We need the upper half of a linear motor's magnet track. Measure x from mid-length and y from the open edge, where the coil blade enters.

The lower half has a spine from y 60 to 78. A lip 3 mm wide and 1.5 mm high runs along its outer edge. On y 69 it has M6 threads at x ±64 and ±192, and 5.5 mm holes for the track's M5 mounting screws at the other multiples of 32 mm up to ±256.

Your part carries 18 magnets underneath, 28 x 46 x 5 mm, at 32 mm pitch, from y 6 to 52. They face a like row across 10 mm, at 0.6 T. The blade has 0.8 mm of air per side. Two tracks stand end to end at 576 mm.

On top, at x ±216, go a limit sensor (M3, y 33) and an earth lug (M4, y 52). Up to y 27 a flag passes 10 mm above the spine's level. Clean room; 24 a year.

This plate closes the magnetic circuit and holds its magnets off the blade. It must be magnetic, so it is milled from S235 and nickel plated against rust.

Half of each magnet's flux runs along the plate: 0.6 T x 14 mm / 8 mm = 1.05 T, below saturation. The rows attract with 0.143 MPa x 18 x 28 x 46 mm² = 3.3 kN, 31 mm in front of the spine. That bends the 8 mm plate with 3,300 x 31 / (576 x 8²/6) = 17 MPa, and its open edge sinks by under 0.02 mm.

The same pull levers on the four M6 screws: 3.3 kN x 31/9 / 4 = 2.8 kN each.

A rebate 3 mm wide fits over the lip, which guides the plate as it is slid on from the end against the pull. It is 1.8 mm deep, so the plate seats on the spine and not on the lip. The lip can't hold the open edge up: until the M6 screws are tight, the pull would tip the plate and slam the magnets together, with fingers between them. So the plate is slid on over a plastic bar in the 10 mm gap, which is drawn out only after the screws are tight. The length is 575.8 mm, so neighbouring tracks keep their pitch. The M5 heads are sunk flush.

CAD program (FreeCAD, mm):

```python
"""Beam upper yoke."""

import FreeCAD as App
import Part
from FreeCAD import Vector


def both(*sizes, about=0):
    return sorted(about + side * size for size in sizes for side in (-1, 1))


def row(pitch, count, about=0):
    return [about + pitch * (k - (count - 1) / 2) for k in range(count)]


def grid(us, vs):
    return [(u, v) for u in us for v in vs]


def span(size):
    """A span is (from, to), or one size about zero."""
    return sorted(size) if isinstance(size, (tuple, list)) else (-size / 2, size / 2)


CLEARANCE = {3: 3.4, 4: 4.5, 5: 5.5, 6: 6.6, 8: 9, 10: 11, 12: 13.5, 16: 17.5}
COUNTERBORE = {3: 6.5, 4: 8, 5: 10, 6: 11, 8: 15, 12: 20, 16: 26}
TRACK_W = 78
YOKE_T = 8
SPINE_W = 18
POLE = 32
BEAM_TRACK_L = 18 * POLE
SPINE_Y = TRACK_W - SPINE_W / 2
YOKE_SCREWS = grid(row(4 * POLE, 4), [SPINE_Y])  # M6: the magnets pry each with 2.8 kN
YOKE_LIP = (3, 1.5)  # it locates the upper yoke
YOKE_REBATE = (TRACK_W - YOKE_LIP[0], TRACK_W), (0, YOKE_LIP[1] + 0.3)
LIMIT_INSET = 72
LIMIT_Y = 33
TRACK_EARTH_Y = 52


def block(x, y, z):
    spans = [span(x), span(y), span(z)]
    return Part.makeBox(*(high - low for low, high in spans), Vector(*(low for low, _ in spans)))


def drill(shape, places, diameter, depth):
    """Holes down from the top of the yoke."""
    return shape.cut([Part.makeCylinder(diameter / 2, depth, Vector(x, y, YOKE_T - depth)) for x, y in places])


def clear(shape, places, m, depth, sink=0):
    """Clearance holes, counterbored sink deep."""
    shape = drill(shape, places, CLEARANCE[m], depth)
    if sink:
        shape = drill(shape, places, COUNTERBORE[m], sink)
    return shape


def track_holes(length):
    """A mounting hole at every pole, of which three are used."""
    return [hole for hole in grid(row(POLE, length // POLE - 1), [SPINE_Y]) if hole not in YOKE_SCREWS]


length = BEAM_TRACK_L

part = block(length - 0.2, (0, TRACK_W), (0, YOKE_T))
part = part.cut(block(length, *YOKE_REBATE))
part = clear(part, track_holes(length), 5, YOKE_T, sink=5)
part = clear(part, YOKE_SCREWS, 6, YOKE_T)
for y, m in ((LIMIT_Y, 3), (TRACK_EARTH_Y, 4)):
    part = drill(part, grid(both(length / 2 - LIMIT_INSET), [y]), m, YOKE_T)

result = part.removeSplitter()
Part.show(result)
```
